At the heart of an electric fly swatter's head sits the live sheet, at 3,000 V, which a 5 mm insect must meet and not slip through. It is clamped at its edge in a 220.8 mm bore, round the head's 213 mm opening, and held on both faces by bars about 33 mm apart. The hub's axis lies 98 mm below the centre, with screw bosses inside a radius of 14.5 mm and two webs, 17.6 mm over their outer faces, that run down through the edge; the supply arrives at a solder tag fixed by a 2 mm rivet, 10.5 mm above that axis. The sheet must be one conductor, 100,000 are needed a year, and the shop has presses but no mesh expander.

Fine openings over a 220 mm disc mean some 3,000 holes. Aluminium 3003-H14, 0.46 mm thick, shears at far less force than steel. It solders badly, but the supply comes by a riveted tag, so that does no harm.

The diamonds stand on a 6 x 4 mm pitch with 0.45 mm strands, and pass a circle of about 3 mm. Single punches would be too many for one die. Each punch therefore cuts an upright chain of up to six diamonds, joined by 0.4 mm necks that no such insect passes. The ties between chains are staggered like a wall's joints, so the zigzag strands stay linked and the sheet is one conductor. It is softer than a full mesh, which the bars make up for.

A border of at least 1 mm stays whole at the edge. The hub's window has a 15 mm radius, an 18.4 mm notch for the webs, and a tab 6.5 mm wide with the rivet's 2.1 mm hole.

The model, in CadQuery:

```python
"""Inner mesh, drawn about the hub's axis: the sheet's centre lies 98 mm up y."""

import cadquery as cq
from math import dist, hypot, sqrt

HEAD_R, OPENING_R, HEAD_Y = 120, 106.5, 98
CHAMBER_R = 15
WEB_X = 7.8
WEB_T = 2
INNER_PITCH, INNER_STRAND = (6, 4), 0.45
CHAIN, CHAIN_NECK = 6, 0.4  # to fit one die, each punch cuts six fine diamonds, linked by necks that no insect passes
MESH_T, MESH_R, STACK_PLAY = 0.46, 110, 0.4
NOTCH_W = 2 * (WEB_X + STACK_PLAY) + WEB_T  # keys the sheet on the webs
LIVE_EYE, TAB_W = (0, 10.5), 6.5
RIVET_D = 2


def lattice(pitch):
    """The middles of a mesh's openings, in staggered rows."""
    nx, ny = (int(2 * HEAD_R / p) for p in pitch)
    return [(i * pitch[0] / 2, HEAD_Y + j * pitch[1] / 2) for j in range(-ny, ny + 1) for i in range(-nx, nx + 1) if (i + j) % 2]


def diamond_chain(x, ys):
    """The corners of one fine opening: diamonds at heights ys, with a neck between each two."""
    across, up = (p / 2 for p in INNER_PITCH)
    wide, blunt, tip = across - CHAIN_NECK / 2 - INNER_STRAND * sqrt(2), (CHAIN_NECK + INNER_STRAND) / 2, up - INNER_STRAND / 2
    zigzag = [corner for y in ys for corner in ((wide, y), (CHAIN_NECK / 2, y + up))]
    flank = [(blunt, ys[0] - tip), *zigzag[:-1], (blunt, ys[-1] + tip)]
    return [(x + w, y) for w, y in flank] + [(x - w, y) for w, y in flank[::-1]]


def inner_openings():
    """Upright chains of the diamonds that keep clear of the edge and the hub. The ties between them are staggered, like a wall's joints."""
    places = sorted((x, y) for x, y in lattice(INNER_PITCH)
                    if all(dist(p, (0, HEAD_Y)) < MESH_R - 1 and hypot(*p) > CHAMBER_R + 0.8 for p in diamond_chain(x, [y])))
    chains = {}
    for x, y in places:
        joint = ((y - HEAD_Y) / INNER_PITCH[1] / CHAIN + x / INNER_PITCH[0]) // 1
        chains.setdefault((x, joint), []).append(y)
    return [diamond_chain(x, ys) for (x, _), ys in chains.items()]


def low_point(r, x):
    """The point at x on the lower half of a circle about the head's middle."""
    return (x, HEAD_Y - sqrt(r**2 - x**2))


def mesh_outline():
    """The mesh's edge, with the notch and what the hub takes out, which leaves a terminal tab."""
    notch, tab = NOTCH_W / 2, TAB_W / 2
    tab_y = sqrt(CHAMBER_R**2 - tab**2)
    # where the chamber meets the rim of the opening
    rim_y = (CHAMBER_R**2 + HEAD_Y**2 - OPENING_R**2) / (2 * HEAD_Y)
    rim_x = sqrt(CHAMBER_R**2 - rim_y**2)
    rim_mid = (notch + rim_x) / 2
    return (
        cq.Workplane("XY")
        .moveTo(*low_point(MESH_R, notch))
        .threePointArc((0, HEAD_Y + MESH_R), low_point(MESH_R, -notch))
        .lineTo(*low_point(OPENING_R, -notch))
        .threePointArc(low_point(OPENING_R, -rim_mid), (-rim_x, rim_y))
        .threePointArc((-CHAMBER_R, 0), (-tab, tab_y))
        .lineTo(-tab, LIVE_EYE[1])
        .threePointArc((0, LIVE_EYE[1] - tab), (tab, LIVE_EYE[1]))
        .lineTo(tab, tab_y)
        .threePointArc((CHAMBER_R, 0), (rim_x, rim_y))
        .threePointArc(low_point(OPENING_R, rim_mid), low_point(OPENING_R, notch))
        .close()
        .val()
    )


eye = cq.Wire.makeCircle((RIVET_D + 0.1) / 2, cq.Vector(*LIVE_EYE), cq.Vector(0, 0, 1))
holes = [cq.Wire.makePolygon([cq.Vector(*p) for p in corners], close=True) for corners in inner_openings()]

sheet = cq.Solid.extrudeLinear(cq.Face.makeFromWires(mesh_outline(), [eye, *holes]), cq.Vector(0, 0, MESH_T))

result = cq.Workplane(obj=sheet)
```
